- Closes the front of a 16 mm air cylinder, guides and seals its rod, and carries the front stop ring.
- Datum: its outer face, which bears on a retaining ring.
- Barrel: 17 mm bore to 1.6 mm, 30° cone to 16 mm at 2.5 mm, then 16 mm. A 1 mm air hole enters at 6 mm and must stay open.
- Rod: 7.96 mm, ground stainless steel. Seals: U-cup 8 x 10.5 x 2 and O-ring 14 x 1.
- Stop ring: 14.8 mm outside, 11 mm bore, 4 mm thick. A lip at its back, 0.8 mm thick, narrows the bore to 10 mm. Its striking face lies at 10.5 mm.
- Loads: 302 N outward at proof, 700 N outward through the stop ring, 33 N sideways from the rod.
- Greased once, dry air, -10 to 60 °C. No aluminium bearing alloy is available.
- 5,000 a year.

The rod slides directly in this part, so without a bearing alloy I turn it from 6061-T6 and hard anodise it. The bore is reamed to 8.03 mm; a 25 µm coat closes it to leave about 0.045 mm of play.

The stop ring stands 1.2 mm proud, so the collar is 9.3 mm long. There is a 2.4 mm land ahead of the rod seal and a 4 mm land behind it. The side load averages 33 / (8 x 6.4) = 0.64 MPa.

The 15.9 mm spigot alone centres the collar; the 16.7 mm flange clears the mouth. A 14.4 mm groove squeezes the O-ring by a fifth. Between that groove and the rod seal's, 700 N gives 700 / 76 mm² = 9 MPa.

The spigot ends at 5.7 mm with a chamfer, so air gets past from the feed hole. Behind it, a 14.8 mm shoulder backs the stop ring, and a 10.8 mm nose, undercut to 9.8 mm, lets it snap on while the guide continues through the nose.

The part in FreeCAD (millimetres):

```python
"""Collar. Front closure and rod bearing. Outer face at z = 0."""

import math
import FreeCAD as App
import Part
from FreeCAD import Vector

BORE = 16
ROD_SIZE = 8
LEAD_IN = 0.3
RIM_BREAK = 0.1  # edges that must stay nearly square
SEAT_ANGLE = 30  # cones that lead the seals in and seat each closure
SEAT_SLOPE = math.tan(math.radians(SEAT_ANGLE))
MOUTH_D = 17
CLOSURE_PLAY = 0.1  # the spigot alone pilots a closure; the anodic coats take up to half of this
FLANGE_D = MOUTH_D - 0.3  # clear of the mouth; it stands off the cone by enough to seat the ring
FLANGE_T = 1.6
SPIGOT_D = BORE - CLOSURE_PLAY
SPIGOT_AT = FLANGE_T + (FLANGE_D - SPIGOT_D) / 2 / SEAT_SLOPE
O_RING_CORD = 1
O_GLAND_H = 0.8 * O_RING_CORD  # squeezes the cord by a fifth
O_GROOVE_D = BORE - 2 * O_GLAND_H
O_GROOVE_AT = 2.8
O_GROOVE_W = 1.5
BUMPER_T = 4
BUMPER_PROUD = 1.2  # the rated impact presses it in by 0.6 at working pressure and 0.8 at most
BUMPER_BARB = 0.5
BUMPER_FLANGE_T = 0.8
UNDERCUT_W = BUMPER_FLANGE_T + 0.1
FRONT_BUMPER_D = 14.8  # air passes round it, even when it bulges
BUMPER_SEAT_DEPTH = BUMPER_T - BUMPER_PROUD
COLLAR_L = 9.3
COLLAR_SPIGOT_END = 5.7
GUIDE_D = ROD_SIZE + 0.03  # an oversize reamer: the hard anodic coat closes it to size
NOSE_D = 10.8  # carries the guide on through the front bumper
NOSE_AT = COLLAR_L - BUMPER_SEAT_DEPTH
NOSE_GROOVE_D = NOSE_D - 2 * BUMPER_BARB
ROD_SEAL_D = 10.5
ROD_SEAL_AT, ROD_SEAL_ROOM = 2.5, 2.5


def half_section(*corners):
    """The half section of a round feature, from its (diameter, z) corners."""
    points = [Vector(d / 2, 0, z) for d, z in corners]
    return Part.Face(Part.makePolygon(points + points[:1]))


def band(inner_d, outer_d, start, width):
    """The half section of a square groove or a plain ring."""
    return half_section((inner_d, start), (outer_d, start), (outer_d, start + width), (inner_d, start + width))


def revolve(section):
    """The round solid of a half section."""
    return section.revolve(Vector(0, 0, 0), Vector(0, 0, 1), 360)


def rims(part, *circles):
    """The round edges of a part at the given (diameter, z)."""
    edges = [e for e in part.Edges if isinstance(e.Curve, Part.Circle)]
    return [e for d, z in circles for e in edges if abs(2 * e.Curve.Radius - d) < 1e-4 and abs(e.Curve.Center.z - z) < 1e-4]


def closure_section(spigot_end, *inner_end):
    """Flange, cone and spigot of a closure, and the corners that lead from there to the axis."""
    return half_section((0, 0), (FLANGE_D, 0), (FLANGE_D, FLANGE_T), (SPIGOT_D, SPIGOT_AT), (SPIGOT_D, spigot_end), *inner_end)


nose = (FRONT_BUMPER_D, COLLAR_SPIGOT_END), (FRONT_BUMPER_D, NOSE_AT), (NOSE_D, NOSE_AT), (NOSE_D, COLLAR_L), (0, COLLAR_L)
collar = revolve(closure_section(COLLAR_SPIGOT_END, *nose))
collar = collar.cut(revolve(band(O_GROOVE_D, BORE, O_GROOVE_AT, O_GROOVE_W)))
collar = collar.cut(revolve(band(NOSE_GROOVE_D, NOSE_D, NOSE_AT, UNDERCUT_W)))
collar = collar.cut(Part.makeCylinder(GUIDE_D / 2, COLLAR_L + 2, Vector(0, 0, -1)))
collar = collar.cut(revolve(band(ROD_SIZE, ROD_SEAL_D, ROD_SEAL_AT, ROD_SEAL_ROOM)))
collar = collar.removeSplitter()
collar = collar.makeChamfer(LEAD_IN, rims(collar, (SPIGOT_D, COLLAR_SPIGOT_END), (NOSE_D, COLLAR_L), (GUIDE_D, COLLAR_L)))
collar = collar.makeChamfer(RIM_BREAK, rims(collar, (FLANGE_D, 0), (GUIDE_D, 0)))

result = collar
Part.show(result)
```
